- Joins a robot's base, shoulder motor and shoulder reducer on one axis. Heights are from the reducer's mounting face.
- Reducer, above: pilot 110 mm, 5 deep; 12 M6 on 125; an O-ring in its flange.
- Motor, below: flange face at -25, pilot 70 x 3, four M6 on 90, sealed by a 70 x 1.5 O-ring. Its shaft has an oil seal. Its 58 mm coupling passes up through the seat.
- Base: face at -19, bore 140 and 8 deep, eight M8 on 160 at 12°, 60°, 108° and 156° each side, and one 6 mm dowel at 84°. Its body is 184 across.
- Two stop blocks at ±36° on radius 80, each with an M6 and two 6 mm dowels 7.2° either side.
- A 5 mm gauge pin at 167° on radius 80.
- Loads: 304 N m of torque, also through one stop; about 570 N m of tilt.
- Grease above must not get into the motor or leak out past its flange. 1,500 a year.

The seats for base, motor and reducer are round and must share one axis, so I turn the piece from C45 and bore the reducer's and motor's pilots in one holding. Steel also gives the short M6 threads and the pressed dowels a firm hold.

The disc is 180 mm across and 19 thick, with a spigot 6 deep into the base. The spigot is 0.12 mm smaller than its bore.

Tilt puts at most 4 x 570 / (12 x 0.125) = 1.5 kN on a reducer screw, which an M6 carries easily. At a stop, 304 N m on radius 80 is 3.8 kN. Two 6 mm dowels take it at 67 MPa in shear.

The motor's threads are blind. Their drill points end 4 mm below the floor of the reducer's bore, so no grease finds a way down the screws. A recess 74 mm across and 1.15 deep takes the motor's O-ring and squeezes it 23%. The 70 mm bore is open round the coupling, so grease can reach the motor's face; the oil seal on the motor's shaft keeps it out of the motor, which must not be ordered without one. The M8 heads are sunk 8.5 mm, which leaves 10.5 mm of steel under them.

CAD program (FreeCAD, mm):

```python
"""Reducer seat."""

import FreeCAD as App
import Part
from FreeCAD import Vector
from math import cos, radians, sin, tan

UP = 1
DOWN = -1
PITCH = {3: 0.5, 4: 0.7, 5: 0.8, 6: 1.0, 8: 1.25, 10: 1.5, 12: 1.75}
TAP_DRILL = {3: 2.5, 4: 3.3, 5: 4.2, 6: 5.0, 8: 6.8, 10: 8.5, 12: 10.2}
CLEAR = {3: 3.4, 4: 4.5, 5: 5.5, 6: 6.6, 8: 9.0, 10: 11.0, 12: 13.5}
POINT_ANGLE = 140
LEAD_IN = 0.5
EDGE_BREAK = 0.4  # on the cut edges that a hand meets
REAM_STOCK, ZERO_PIN = 0.2, 5  # a gauge pin through two reamed holes sets a joint's zero
LARGE_DOWEL = 6
DOWEL_IN = 11
DOWEL_GRIP = 0.02
SEAL_DEPTH = 1.15
SEAL_W = 2


def polar(r, angle):
    return r * cos(radians(angle)), r * sin(radians(angle))


def circle_of(pcd, count, z, first=0):
    return [(*polar(pcd / 2, first + 360 * k / count), z) for k in range(count)]


def both_sides(places, z):
    return [(x, side * y, z) for x, y in places for side in (-1, 1)]


BASE_H = 162
SEAT_TOP = 181
FRAME_80_PILOT, FRAME_80_PCD = 70, 90
SEAT_SPIGOT = 140
SEAT_PCD = 160
SEAT_SCREWS, SEAT_DOWEL_AT = [polar(SEAT_PCD / 2, 12 + 48 * k) for k in range(4)], polar(SEAT_PCD / 2, 84)  # clear of the stop blocks
SEAT_D, SEAT_T, SEAT_DROP, SEAT_PLAY = 180, SEAT_TOP - BASE_H, 6, 0.12
R1_PCD = 125
R1_PILOT = 110
R1_PILOT_H = 5
STOP_R = 80
STOP_ANGLE = 36
STOP_DOWEL_ANGLES, J1_ZERO_AT = (-7.2, 7.2), polar(STOP_R, 167)
SEAT_BASE = dict(mouths=both_sides(SEAT_SCREWS, 0), way=DOWN, d=CLEAR[8], depth=SEAT_T, head=(14, 8.5))
SEAT_DOWEL = dict(mouths=[(*SEAT_DOWEL_AT, 0)], way=DOWN, d=LARGE_DOWEL, depth=SEAT_T)
SEAT_ZERO = dict(mouths=[(*J1_ZERO_AT, 0)], way=DOWN, d=ZERO_PIN, depth=10, blind=True)
SEAT_REDUCER = dict(mouths=circle_of(R1_PCD, 12, 0, 15), way=DOWN, d=6, depth=11, tap=True, blind=True)
SEAT_STOP = dict(mouths=both_sides([polar(STOP_R, STOP_ANGLE)], 0), way=DOWN, d=6, depth=12, tap=True, blind=True)
SEAT_STOP_DOWELS = dict(mouths=both_sides([polar(STOP_R, STOP_ANGLE + a) for a in STOP_DOWEL_ANGLES], 0),
                        way=DOWN, d=LARGE_DOWEL - DOWEL_GRIP, depth=DOWEL_IN, blind=True)
SEAT_MOTOR = dict(mouths=circle_of(FRAME_80_PCD, 4, -SEAT_T - SEAT_DROP, 45), way=UP, d=6, depth=11, tap=True, blind=True)


def turned(corners):
    """Revolves (radius, height) corners about an upright axis."""
    points = [Vector(u, 0, v) for u, v in corners]
    face = Part.Face(Part.makePolygon(points + points[:1]))
    return face.revolve(Vector(0, 0, 0), Vector(0, 0, 1), 360)


def drill(body, mouths, way, d, depth, tap=False, blind=False, head=None):
    """Cuts a set of holes; a blind hole is either tapped or reamed."""
    r = d / 2
    profile = [(0, 0), (r, 0)]
    if head:
        head_r, head_h = head[0] / 2, head[1]
        profile = [(0, 0), (head_r + EDGE_BREAK, 0), (head_r, EDGE_BREAK), (head_r, head_h), (r, head_h)]
    profile.append((r, depth))
    if blind:
        # the drill's full diameter goes three pitches past a blind thread, and a little past a reamer
        core = (TAP_DRILL[d] if tap else round(d - REAM_STOCK, 1)) / 2
        end = depth + (3 * PITCH[d] if tap else 1.5)
        profile += [(core, depth), (core, end), (0, end + core / tan(radians(POINT_ANGLE / 2)))]
    else:
        profile.append((0, depth))
    cutter = turned([(u, way * v) for u, v in profile])
    return body.cut([cutter.translated(Vector(*m)) for m in mouths])


r, spigot, bottom = SEAT_D / 2, (SEAT_SPIGOT - SEAT_PLAY) / 2, -SEAT_T - SEAT_DROP
r1_pilot, r1_floor = R1_PILOT / 2, -R1_PILOT_H - 1
# H7 for a motor's pilot, with a recess at its mouth for the O-ring under the motor's flange
pilot, step = FRAME_80_PILOT / 2, bottom + SEAL_DEPTH

seat = turned([
    (r1_pilot + LEAD_IN, 0), (r - 1, 0), (r, -1), (r, EDGE_BREAK - SEAT_T), (r - EDGE_BREAK, -SEAT_T), (spigot, -SEAT_T),
    (spigot, bottom + LEAD_IN), (spigot - LEAD_IN, bottom),
    (pilot + SEAL_W, bottom), (pilot + SEAL_W, step), (pilot + 0.3, step), (pilot, step + 0.3),
    (pilot, r1_floor), (r1_pilot, r1_floor), (r1_pilot, -LEAD_IN),
])
for holes in (SEAT_BASE, SEAT_DOWEL, SEAT_REDUCER, SEAT_STOP, SEAT_STOP_DOWELS, SEAT_ZERO, SEAT_MOTOR):
    seat = drill(seat, **holes)

result = seat
Part.show(result)
```
